- Job: outer wall of a forklift's toe. It carries the outer end of a load wheel's axle and guards the wheel's flank.
- Datum: x = 0 at the axle, positive toward the rear; z = 0 on the floor.
- Axle end: 25 mm diameter at z 70, reamed in line with an inner plate after welding. The axle stops 1 mm short of this plate's outer face and has a 1 mm chamfer.
- Axle's keeper: its screw has an M8 thread in the inner plate, at x 88, z 42. A 13 mm hole in this plate is in line with it.
- Wheel: 140 mm diameter, on the inner side.
- Mast seat, 20 thick, welded to the inner face: x 50 to 255, top at z 178. Mast supports stand on the top edge at that height.
- A bent cover closes the top in front of the mast: outer radius 110 about x 38, z 68, tangent to z 178.
- Chassis side plate: butts on at x 320, from z 66 to 178.
- Load: 7.5 kN upward from the axle.
- Floor: 10 mm thresholds; shoes must not get under the wheel.
- 300 a year.

The plate has to bear the axle and cover the wheel at once, so I cut both from one 12 mm sheet of S355. The laser gives the curved outline without tooling. Less the 1 mm by which the axle stops short and its 1 mm chamfer, it presses on 25 x 10 mm, which is 7500 / 250 = 30 MPa, so thickness is no concern.

The lower edge runs 16 mm above the floor round the wheel. That clears a 10 mm threshold and leaves too little room for a shoe. Behind the wheel, from x 155 to 215, it climbs to z 66 to meet the side plate, with radii of 30 and 60 in the slope. Under the axle's hole 41.5 mm of plate remain.

The front corner takes the cover's radius of 110, and the top edge stays straight at z 178 for the mast supports. The axle's hole is reamed to 25 after welding, in line with the inner plate's. There is also a 13 mm hole at x 88, z 42, through which a drill and tap can reach the keeper's M8 thread in the inner plate from outside.

The part in CadQuery (millimetres):

```python
"""Toe plate, drawn flat: x is the brief's x, y is its height z, and the thickness runs along z."""

import cadquery as cq

SILL_BOTTOM = 66
SILL_TOP = 178
TOE_X, TOE_R, TOE_BOTTOM, TOE_T, TOE_END = -72, 110, 16, 12, 320
LOAD_WHEEL_D = 140
AXLE_Z = LOAD_WHEEL_D / 2
AXLE_END_D = 25
KEEPER_SCREW = (88, 42)

TOE = [(TOE_X, SILL_TOP, TOE_R), (TOE_X, TOE_BOTTOM, 5), (155, TOE_BOTTOM, 30), (215, SILL_BOTTOM, 60)]

plate = (
    cq.Workplane("XY")
    .polyline([(x, y) for x, y, r in TOE] + [(TOE_END, SILL_BOTTOM), (TOE_END, SILL_TOP)])
    .close()
    .extrude(TOE_T)
)
for x, y, r in TOE:
    plate = plate.edges("|Z").edges(cq.selectors.NearestToPointSelector((x, y, TOE_T / 2))).fillet(r)

plate = (
    plate.faces(">Z")
    .workplane(origin=(0, 0, 0))
    .pushPoints([(0, AXLE_Z)])
    .hole(AXLE_END_D)
    .faces(">Z")
    .workplane(origin=(0, 0, 0))
    .pushPoints([KEEPER_SCREW])
    .hole(13)
)

result = plate
```
